A carrier's drive and batteries need closing off from mud and stones below. Coordinates in mm: x from the middle, y forward from mid-wheelbase, z above ground.

- Underside no lower than 150; the lowest drive or battery part is at 181.
- Four upright plates at x = ±270 to 275 and ±400 to 405 can rest on it, their edges cut to suit.
- Rear channel: underside z = 283, y = -604 to -559. Front crossmember: underside z = 323, y = 670 to 700. Both have M6 threads at x = ±105 and ±330, on y = -580 and 685.
- Outer plates have M6 threads at y = ±90 and ±180, z = 189.
- Rails occupy x = ±365 to 405, z = 313 to 353.
- Bearing flanges 108 square sit outside the plates at y = -445, 0 and 445, z = 250.
- It must slide over obstacles in both directions, let water out and come off for service. The carrier weighs 225 kg and carries up to 150 kg. 100 a year.

I fold one sheet of 3 mm aluminium 5052. Its underside lies at 170 mm and its upper face at 173, which clears the lowest drive or battery part by 8 mm. It weighs about 10 kg, a third of the same pan in steel.

Ramps at both ends lead it over obstacles and rise to lips under the rear channel and the front crossmember. The upright plates back the sheet where it grounds beneath them. Between the inner two it spans 540 mm, where roughly 1000 N from one stone would bend the bare sheet the 8 mm up to the battery trays; the carrier weighs 2200 N empty and 3700 N laden. So four angles 40 x 40 x 5 of aluminium 6082-T6, 530 mm long, are riveted across its upper face with stainless blind rivets of 4.8 mm, whose heads are countersunk in its underside. Their upright legs stand at y = ±120 and ±345, clear of motors and trays, and their flat legs point away from the trays. Between two of them the sheet spans 225 mm, and bending it those 8 mm takes about 1000 x (540 / 225)² = 5800 N. All 3700 N under the middle of one angle make 3700 x 0.54 / 4 = 500 N m and bow it 3 mm. Its section modulus of 2 cm³ bears that at 250 MPa, the alloy's proof stress, before the sheet's help is counted. The angles add 2.1 kg, which brings the pan to 12 kg. Since they keep water from the other drain holes, six of 6 mm lie between them, at x = 0 and ±220 on y = ±230.

Side flanges 34 mm high wrap the outer plates with 2 mm of play on each side. A welded frame 810 mm wide can come out 2 mm wider, and a pan with 0.5 mm of play, 811 mm inside, then wouldn't go on. This one is 814 mm inside. Slotted shims of 1 mm, dropped in from above over the started side screws, fill the gap. The side flanges are cut away around the three bearing flanges, and the front ramp is notched where the rails pass.

Sixteen M6 screws hold it, eight in the lips and eight in the sides. Their holes are 9 mm, which takes up 1.5 mm of the welded frame's scatter in each direction. Twenty-one 6 mm holes drain the flat. The angles and shims are pieces of their own; the model below is the sheet, with the angles' rivet holes.

The part in CadQuery (millimetres):

```python
"""Belly pan. Closes the chassis from below, and slides over what it meets on a ramp at each end. The origin lies on its underside, at mid-wheelbase and 170 mm above the ground."""

import cadquery as cq

DOWN = (0, 0, -1)
RIGHT = (1, 0, 0)
BOTH = (1, -1)  # right, then left
RAIL = 40
BAR = 30
SKIN = 1
THIN = 1.5
SHEET = 2
THICK = 3
PLATE = 5
BEND_R = {SKIN: 1, THIN: 1.5, SHEET: 2, THICK: 4, PLATE: 5}
CLEAR = {3: 3.2, 4: 4.5, 5: 5.5, 6: 6.6, 8: 9, 10: 11}  # clearance holes by thread
TYRE_D = 500
WHEELBASE = 890
AXLE_Z, AXLE_Y = TYRE_D / 2, WHEELBASE / 2
BODY_W, REAR, FRONT = 810, -600, 700
DECK_Z = 353
SIDE_X = BODY_W / 2
UNDER_Z = DECK_Z - BAR
LOWER_X = SIDE_X - RAIL / 2
BAY_Y = 115
FOOT_Y = (BAY_Y, FRONT - BAR / 2)
APRON_Y = REAR - 4
APRON_H = 70
APRON_FOOT = 45
FLOOR_SCREW_X = (-330, -105, 105, 330)
PAN_Z = 173
PAN_FLAT = 490
PAN_FLANGE = 31
PAN_PLAY = 2  # on each side, for the scatter of the welded frame; slotted shims fill it at the side screws
PAN_NOTCH = 26
PAN_LINE = [(REAR + 2, DECK_Z - APRON_H), (APRON_Y + APRON_FOOT + 4, DECK_Z - APRON_H), (-PAN_FLAT, PAN_Z),
            (PAN_FLAT, PAN_Z), (FRONT - BAR - 5, UNDER_Z), (FRONT, UNDER_Z)]  # (y, z) of its upper face
PAN_LIP_Y = (-580, FOOT_Y[1])
PAN_SCREW_Y, PAN_SCREW_Z = (-180, -90, 90, 180), 189  # between the tyres
DRAIN_D, DRAIN_X, DRAIN_Y = 6, (-380, -220, 0, 220, 380), (-470, 0, 470)
ANGLE_DRAINS = [(x, y) for x in (-220, 0, 220) for y in (-230, 230)]  # between the angles that stiffen the flat
RIVET_HOLE_D, RIVET_HEAD_D, RIVET_HEAD_ANGLE = 4.9, 10, 120  # countersunk blind rivets 4.8
RIVET_X, RIVET_Y = range(-240, 241, 80), (-367, -98, 98, 367)  # 22 mm from the heels of the angles
UNIT_SIDE = 108


def folded(thickness, *corners):
    """Section of bent sheet: one face runs through the corners, and the metal lies to the left of it."""
    points = [complex(*corner) for corner in corners]
    ways = [(b - a) / abs(b - a) for a, b in zip(points, points[1:])]
    pairs = list(zip([ways[0], *ways], [*ways, ways[-1]]))
    other = [p + 2j * thickness * (a + b) / abs(a + b) ** 2 for p, (a, b) in zip(points, pairs)]
    section = cq.Sketch().polygon([(p.real, p.imag) for p in points + other[::-1] + points[:1]])
    for p, q, (a, b) in list(zip(points, other, pairs))[1:-1]:
        inside, outside = (q, p) if (b / a).imag > 0 else (p, q)
        for corner, radius in ((inside, BEND_R[thickness]), (outside, BEND_R[thickness] + thickness)):
            nearest = cq.selectors.NearestToPointSelector((corner.real, corner.imag, 0))
            section = section.reset().vertices(nearest).fillet(radius)
    return section.reset()


def channel(thickness, width, height):
    """Section of a U with these outside sizes."""
    return folded(thickness, (-width / 2, height), (-width / 2, 0), (width / 2, 0), (width / 2, height))


def bend(thickness):
    """What a square bend takes from the flat."""
    return BEND_R[thickness] + thickness


low, half = PAN_Z - THICK, SIDE_X + PAN_PLAY + THICK
foot, crest = (cq.Vector(0, y, z - low) for y, z in PAN_LINE[3:5])  # of the front ramp

ramps = (
    cq.Workplane("YZ")
    .placeSketch(folded(THICK, *[(y, z - low) for y, z in PAN_LINE[::-1]]))
    .extrude(half - bend(THICK), both=True)
)
tray = (
    cq.Workplane("XZ")
    .placeSketch(channel(THICK, 2 * half, THICK + PAN_FLANGE))
    .extrude(PAN_FLAT - 2 * THICK, both=True)
)

# room for the bearing units
unit_section = (
    cq.Sketch()
    .push([(y, AXLE_Z - low) for y in (-AXLE_Y, 0, AXLE_Y)])
    .rect(UNIT_SIDE + 2 * THICK, UNIT_SIDE + 2 * THICK)
    .reset()
    .vertices()
    .fillet(PLATE)
    .reset()
)
units = cq.Workplane("YZ").placeSketch(unit_section).extrude(half, both=True)

# room for the lower rails
rail_section = (
    cq.Sketch()
    .push([(s * LOWER_X, (RAIL - PAN_NOTCH) / 2) for s in BOTH])
    .rect(RAIL + 2 * THICK, PAN_NOTCH + RAIL)
    .reset()
    .vertices()
    .fillet(THICK)
    .reset()
)
rails = (
    cq.Workplane(cq.Plane(crest, RIGHT, cq.Vector(*RIGHT).cross(crest - foot)))
    .placeSketch(rail_section)
    .extrude(BAR, both=True)
)

belly = (
    ramps.union(tray)
    .cut(units)
    .cut(rails)
    .copyWorkplane(cq.Workplane("YZ", origin=(half, 0, 0)))
    .pushPoints([(y, PAN_SCREW_Z - low) for y in PAN_SCREW_Y])
    .hole(CLEAR[8])
    .copyWorkplane(cq.Workplane("XY", origin=(0, 0, DECK_Z - low)))
    .pushPoints([(x, y) for x in FLOOR_SCREW_X for y in PAN_LIP_Y])
    .hole(CLEAR[8])
    .copyWorkplane(cq.Workplane("XY", origin=(0, 0, DECK_Z - low)))
    .pushPoints([(x, y) for x in DRAIN_X for y in DRAIN_Y] + ANGLE_DRAINS)
    .hole(DRAIN_D)
    .copyWorkplane(cq.Workplane(cq.Plane((0, 0, 0), RIGHT, DOWN)))
    .pushPoints([(x, -y) for x in RIVET_X for y in RIVET_Y])  # heads flush with the underside
    .cskHole(RIVET_HOLE_D, RIVET_HEAD_D, RIVET_HEAD_ANGLE)
)

result = belly
```
